Two identical lenses, one reversed, form the eyepiece of a low-cost telescope. Design that lens.

- Together they should have a focal length of about 16 mm.
- They magnify an image 9 mm across, which lies about 3.3 mm ahead of the pair.
- They sit in a holder with an 18 mm bore, between its flat floor and a spacer ring, 17.7 mm outside and 15 mm inside. The pair is to fill 22 mm of length.
- The holder's floor has an 8 mm hole for the eye.
- They must centre and space themselves, with no further parts between them.
- Nothing may touch or mark the optical faces in assembly.
- 100,000 a year, indoor use.

Moulding in acrylic lets the lens carry its own mount, which ground glass cannot do cheaply. Each lens has a tubular rim 11 mm long and 17.7 mm across. Two rims meet end to end, fill the 22 mm and set the spacing.

Each lens is plano-convex with an 11 mm radius: 11 / 0.491 = 22.4 mm focal length. The curved sides face each other with their tops 13 mm apart, so 1/f = 2/22.4 − 13/22.4², or 15.8 mm for the pair.

The flat face is sunk 0.5 mm below the rim's end, so it touches neither the floor nor the spacer. The lens is 4 mm thick in the middle and 1.5 mm at its edge, near the rim's 1.35 mm wall. Polished inserts form both faces, while the rim takes the gate and ejector marks.

CAD program (FreeCAD, mm):

```python
"""Eyepiece lens. Field lens and eye lens; their long rims meet, with the curved sides facing."""

from math import radians, sqrt, tan

import FreeCAD as App
import Part
from FreeCAD import Vector

SEAT_DRAFT = 0.6
STACK_D = 17.7
STACK_BORE = 15
OCULAR_R, OCULAR_T, OCULAR_D, OCULAR_L, OCULAR_SUNK = 11, 4, 14, 11, 0.5  # plano-convex, 22.4 mm


def lean(length, angle=SEAT_DRAFT):
    """How far a drafted face moves over this length."""
    return length * tan(radians(angle))


def sag(radius, d):
    return radius - sqrt(radius**2 - (d / 2) ** 2)


apex = Vector(0, 0, OCULAR_SUNK + OCULAR_T)
web = apex.z - sag(OCULAR_R, OCULAR_D)
dome = Part.Arc(
    apex,
    Vector(OCULAR_D / 4, 0, apex.z - sag(OCULAR_R, OCULAR_D / 2)),
    Vector(OCULAR_D / 2, 0, web),
).toShape()
outline = Part.makePolygon([
    Vector(OCULAR_D / 2, 0, web),
    Vector(STACK_BORE / 2, 0, web),
    Vector(STACK_BORE / 2 + lean(OCULAR_L), 0, OCULAR_L),
    Vector(STACK_D / 2 - lean(OCULAR_L), 0, OCULAR_L),
    Vector(STACK_D / 2, 0, OCULAR_SUNK),
    Vector(STACK_D / 2, 0, 0),
    Vector(STACK_BORE / 2, 0, 0),
    Vector(STACK_BORE / 2 - OCULAR_SUNK, 0, OCULAR_SUNK),
    Vector(0, 0, OCULAR_SUNK),
    apex,
])
profile = Part.Face(Part.Wire([dome] + outline.Edges))
lens = profile.revolve(Vector(0, 0, 0), Vector(0, 0, 1), 360)

result = lens
Part.show(result)
```
